Sunlight arrives indoors through two flexible 6 mm cables, and this housing turns their ends into a small lamp that stands on a table. Each cable ends in a metal outlet with an M10 × 0.75 thread, 10 mm long, under a 14 mm head that stays outside. The outlets sit side by side, 22 mm apart, centred on the back. Inside, each takes a nut 5 mm thick and 16 mm across flats. An opal window 57.6 × 37.6 × 2 mm, with 8.8 mm corner radii, closes the front and is glued in. The light should spread before it reaches the window, and little of it should be lost on the way. There is no heat or wiring. The cables are springy and must not drag it about by a high attachment. Five a year will do.

A small, closed shape with a stepped mouth, wanted five times a year, is printed in nylon powder; a mould would never pay. It is painted white inside and out, so that light striking the walls is thrown on to the window.

The body is 60 × 40 mm and 36 mm deep, with 10 mm corner radii. It stands on a long side, which puts both cables only 20 mm above the table. Walls are 2 mm and the back is 3 mm, to bear the nuts.

Two 10.4 mm holes take the outlets. With wall and nut using 8 mm of thread, the outlets end 10 mm in, which leaves 24 mm for the light to spread.

At the mouth the wall steps down to 1 mm over the last 2 mm. The window drops into this rebate with 0.2 mm of play, rests on the ledge and ends flush.

CAD program (FreeCAD, mm):

```python
"""Lamp body. Stands where the light is wanted; the outlets enter its back, and the opal window lies in its mouth.
Drawn lying on its back, with the origin at the middle of the back's outer face and z toward the mouth; in use it stands on a long side, with y upright."""

import FreeCAD as App
import Part
from FreeCAD import Vector

SLIP_FIT = 0.2
PANE_T = 2
OUTLET_D = 10
LAMP_W, LAMP_H, LAMP_L, LAMP_CORNER, LAMP_WALL, LAMP_BACK, LAMP_LIP, OUTLET_PITCH = 60, 40, 36, 10, 2, 3, 1, 22


def rounded_box(width, height, corner, z):
    box = Part.makeBox(width, height, LAMP_L, Vector(-width / 2, -height / 2, z))
    return box.makeFillet(corner, [e for e in box.Edges if e.BoundBox.ZLength > LAMP_L / 2])


body = rounded_box(LAMP_W, LAMP_H, LAMP_CORNER, 0)
body = body.makeFillet(LAMP_WALL, [e for e in body.Edges if e.CenterOfMass.z < 0.001])
for wall, floor in ((LAMP_WALL, LAMP_BACK), (LAMP_LIP, LAMP_L - PANE_T)):
    body = body.cut(rounded_box(LAMP_W - 2 * wall, LAMP_H - 2 * wall, LAMP_CORNER - wall, floor))
for x in (-OUTLET_PITCH / 2, OUTLET_PITCH / 2):
    body = body.cut(Part.makeCylinder(OUTLET_D / 2 + SLIP_FIT, 3 * LAMP_BACK, Vector(x, 0, -LAMP_BACK)))

result = body.removeSplitter()
Part.show(result)
```
